This is the fixed half of a robot's wrist. It joins a sliding arm to a claw that pitches 90° up and down, and houses the worm gear. Datum: the pitch axis; forward is positive.

- Arm: square steel tube, 22 mm inside with 3 mm corner radii, ending at −63 mm. Two M6 screws cross it level, at −97 and −73 mm.
- Worm wheel: 87.5 mm across, 20 mm wide.
- Two covers with 89 mm spigots carry its bearings; their lips are 94 mm across.
- Worm: parallel to the arm, 53 mm above the axis, 70 mm long, in two 12 × 32 × 10 mm bearings. Its motor enters from behind.
- The claw's fork starts 22.9 mm either side of centre. Its body stands 45 mm ahead when pitched up and 45 mm behind when pitched down, and begins 21 mm above or below the axis.
- Load: 30 kg, up to 279 mm ahead, and the claw's own 5 kg, about 130 mm ahead; bumps of 2 g. The pitch drive peaks at 130 N m.
- Thirty a year, outdoors.

The load and the claw bend the joint to the arm with 9.81 × (30 × (0.279 + 0.055) + 5 × (0.13 + 0.055)) = 107 N m. A tang 21.6 mm square, which fits the tube with 0.2 mm a side, bears that at 64 MPa at its root, and a similar moment at 70 MPa where its edges are cut back. The wall behind the wheel is worse off: 10.5 mm thick, with an estimated 115 MPa, doubled in a bump and still to be tested. So the material is 7075, milled from plate. Tang and gear case are one piece, with no joint where the bending is greatest.

An 89 mm bore runs right through the 40 mm case. The wheel enters from the side, and both covers align in one cut. The worm's 32 mm bore is open at the back and ends on a shoulder for the far bearing, so bearings, worm and motor all go in one way. Cross holes take set screws that hold the motor.

The tang's edges are chamfered 2.5 mm to clear the tube's corners. The chamfers run out before the root, which keeps its full section.

CAD program (OpenSCAD, mm):

```openscad
// Wrist head. Worm gear case of the wrist's pitch, with a tang in the slide tube.

$fn = 96;
eps = 0.01;

BOTH = [1, -1];
LEAD_IN = 0.5;
SLIDE = 28;
SLIDE_WALL = 3;
SLIDE_BOLTS = [776, 800];
TANG = SLIDE / 2 - SLIDE_WALL - 0.2;  // half the width of what plugs into the slide
KNUCKLE_X = 873;
KNUCKLE_R = 49;
HEAD_W = 40;
HEAD_NOSE = 40;
HEAD_BORE = 89;
// the wall behind the bore is 10.5 thick where the tang joins it, down to the heel:
// 115 MPa under 30 kg and the claw, 160 at the drive's peak
HEAD_BACK = 55;
HEAD_HEEL = 17;
// clears the tube's inside corners, and runs out short of the root
TANG_CHAMFER = 2.5;
TANG_CHAMFER_END = -HEAD_BACK - 7.5;
PITCH_BEARING = [12, 32, 10];
PITCH_WORM_MODULE = 2.5;
PITCH_WORM_R = 13;    // pitch radius
PITCH_WORM_END = 35;  // bearing
PITCH_TEETH = 32;
PITCH_WHEEL_R = PITCH_WORM_MODULE * PITCH_TEETH / 2;
PITCH_Z = PITCH_WHEEL_R + PITCH_WORM_R;
NOSE_PIN = 7.5;

r = KNUCKLE_R;
top = PITCH_Z + PITCH_BEARING[1] / 2 + 4;
back = -HEAD_BACK;
tip = SLIDE_BOLTS[0] - KNUCKLE_X - 8;

nose_corner = 6;
nose_fillet = 10;
heel_fillet = 5;
root_fillet = 5;

// Holes start at the origin and run along +z.
module drill(diameter, depth) {
    translate([0, 0, -eps])
        cylinder(h = depth + eps, d = diameter);
}

// Reamed or bored holes with a lead-in.
module seat(diameter, depth) {
    drill(diameter, depth);
    translate([0, 0, -eps])
        cylinder(h = LEAD_IN + eps, r1 = diameter / 2 + LEAD_IN + eps, r2 = diameter / 2);
}

// Takes a worm's bearings and its motor's nose; the far bearing stops on a shoulder by its outer ring.
module worm_bore(bearing, depth) {
    seat(bearing, depth);
    drill(bearing - 6, depth + 2);
}

// Fills the corner between the knuckle's circle and a straight side that the fillet touches at foot.
module knuckle_fillet(centre, radius, foot) {
    difference() {
        polygon([[0, 0], centre, foot]);
        translate(centre) circle(radius);
    }
}

module case_profile() {
    nose_x = HEAD_NOSE + nose_fillet;
    nose_y = sqrt(pow(r + nose_fillet, 2) - pow(nose_x, 2));
    heel_y = -HEAD_HEEL - heel_fillet;
    heel_x = -sqrt(pow(r + heel_fillet, 2) - pow(heel_y, 2));

    circle(r, $fn = 192);
    hull() {
        polygon([[back, -HEAD_HEEL], [HEAD_NOSE, -HEAD_HEEL], [back, top]]);
        translate([HEAD_NOSE - nose_corner, top - nose_corner]) circle(nose_corner);
    }
    knuckle_fillet([nose_x, nose_y], nose_fillet, [HEAD_NOSE, nose_y]);
    knuckle_fillet([heel_x, heel_y], heel_fillet, [heel_x, -HEAD_HEEL]);
}

module tang_profile() {
    root = TANG + root_fillet;

    translate([tip, -TANG]) square([-tip, 2 * TANG]);
    difference() {
        translate([back - root_fillet, -root]) square([2 * root_fillet, 2 * root]);
        for (k = BOTH)
            translate([back - root_fillet, k * root]) circle(root_fillet);
    }
}

// Chamfers the tang's long edges, with a conical run-out.
module tang_chamfers() {
    size = TANG_CHAMFER + 1;
    for (s = BOTH, k = BOTH)
        hull()
            for (x = [tip - size, TANG_CHAMFER_END])
                translate([x, s * (TANG - TANG_CHAMFER - 0.5), k * (TANG + 0.5)])
                    rotate([-90 * s, 0, 0])
                        cylinder(h = size, r1 = 0, r2 = size);
}

difference() {
    union() {
        rotate([90, 0, 0])
            linear_extrude(HEAD_W, center = true) case_profile();
        rotate([90, 0, 0])
            linear_extrude(2 * TANG, center = true) tang_profile();
    }

    tang_chamfers();

    translate([0, HEAD_W / 2, 0])
        rotate([90, 0, 0]) seat(HEAD_BORE, HEAD_W + eps, $fn = 192);

    translate([back, 0, PITCH_Z])
        rotate([0, 90, 0]) worm_bore(PITCH_BEARING[1], HEAD_BACK + PITCH_WORM_END);

    translate([back + NOSE_PIN, HEAD_W / 2, PITCH_Z])
        rotate([90, 0, 0]) drill(6, HEAD_W + eps);

    for (x = SLIDE_BOLTS)
        translate([x - KNUCKLE_X, TANG, 0])
            rotate([90, 0, 0]) drill(6, 2 * TANG + eps);
}
```
